A tilting axis needs three proximity switches, one for its home position and one near each end of travel. They watch a finger that turns with the spindle.

Measured from the tilt axis and the housing's end face:
- The finger is 30 mm wide, reaches to radius 99 mm, and sweeps 25 to 37 mm in front of the face.
- The axis tilts 110° each way from home, where the finger points up. At 118° the finger meets a stop block.
- Round the axis a hub of radius 104 mm stands 17 mm out of the face. The stop block sits on its lower part, within the same radius, and reaches 37 mm from the face.
- Switches: M8 × 30, each with two nuts 4 mm thick, pointing at the axis with a 0.75 mm gap. One stands at the top and one 120° to each side.
- Two M6 threads in the face, 104 mm above the axis and 116 mm to each side.
- A hose fitting stands at the bottom, at radius 114 mm.
- The cover's nearest wall is 134 mm from the axis, and its lid 70 mm from the face.
- Oil mist, little load.
- 60 a year.

What matters is that the three switches keep their angles, so one piece carries them all. It is a horseshoe of 3 mm mild steel, laser cut, with three tabs bent up and zinc plated against the mist.

The flat part runs from radius 117 to 133 mm, just inside the cover. It is open at the bottom, where the hose fitting stands. Two ears reach the M6 threads.

Each tab is 20 mm wide and stands 42 mm high. Its inner face is at radius 109 mm, which leaves room for a nut before the finger. An 8.4 mm hole, 32 mm above the housing face, points the switch at the finger's edge. The two nuts set the gap.

The finger's half-width covers 8.7° at its tip, so the side switches trip at about 111°.

The part in OpenSCAD (millimetres):

```openscad
// Switch bracket. The origin lies on the tilt axis, in the housing's end face; z points away from the housing and x up.

$fn = 96;
eps = 0.01;

AXIS_Z = 430;  // height of the tilt axis
HOUSING_X = [-564, -373];
WHEEL_X = -494;
CYLINDER_END = -87;
SPINDLE_RAMP = [3.5, 7];  // radial and axial size of the lead-in at the spindle's end
SPINDLE_END = CYLINDER_END - 1 - SPINDLE_RAMP[1];
DOG_THICK = 12;
SWITCH_ANGLES = [-120, 0, 120];
BRACKET_R = [109, 133];
FLANGE_SHEET = 3;

BRACKET_EAR = [116, 534];
SWITCH_Z = HOUSING_X[0] - WHEEL_X - SPINDLE_END + DOG_THICK / 2 + 1;
TAB_WIDTH = 20;
TAB_HEIGHT = SWITCH_Z + 10;
TAB_ROOT = BRACKET_R[0] + 2 * FLANGE_SHEET;
BRACKET_SCREWS = [for (s = [-1, 1]) [BRACKET_EAR[1] - AXIS_Z, s * BRACKET_EAR[0]]];
SCREW_HOLE_D = 6.6;
SWITCH_HOLE_D = 8.4;

function polar(r, angle) = [r * cos(angle), r * sin(angle)];

function arc(centre, r, from, to, steps = 24) =
    [for (i = [0:steps]) centre + polar(r, from + (to - from) * i / steps)];

module slot(a, b, width) {
    hull()
        for (p = [a, b])
            translate(p) circle(d = width);
}

// A horseshoe with two ears, as far as it stays flat.
module bracket_outline() {
    end = SWITCH_ANGLES[2] + 8;
    difference() {
        circle(r = BRACKET_R[1], $fn = 360);
        circle(r = TAB_ROOT + 2, $fn = 360);
        polygon([[0, 0], polar(300, end), polar(300, -end)]);
    }
    for (p = BRACKET_SCREWS)
        slot(polar(BRACKET_R[1] - 9, atan2(p[1], p[0])), p, 16);
}

// A bent tab with its root in the horseshoe.
module tab() {
    bend = [TAB_ROOT, 2 * FLANGE_SHEET];
    rotate([90, 0, 0])
        linear_extrude(TAB_WIDTH, center = true)
            polygon(concat(
                [[BRACKET_R[0], TAB_HEIGHT]],
                arc(bend, 2 * FLANGE_SHEET, 180, 270),
                [[TAB_ROOT + 6, 0], [TAB_ROOT + 6, FLANGE_SHEET]],
                arc(bend, FLANGE_SHEET, 270, 180),
                [[BRACKET_R[0] + FLANGE_SHEET, TAB_HEIGHT]]
            ));
}

difference() {
    union() {
        linear_extrude(FLANGE_SHEET) bracket_outline();
        for (angle = SWITCH_ANGLES)
            rotate([0, 0, angle]) tab();
    }

    // screws
    for (p = BRACKET_SCREWS)
        translate([p[0], p[1], -eps])
            cylinder(d = SCREW_HOLE_D, h = FLANGE_SHEET + 2 * eps);

    // switch
    for (angle = SWITCH_ANGLES)
        rotate([0, 0, angle])
            translate([BRACKET_R[0] - eps, 0, SWITCH_Z])
                rotate([0, 90, 0])
                    cylinder(d = SWITCH_HOLE_D, h = FLANGE_SHEET + 2 * eps);
}
```
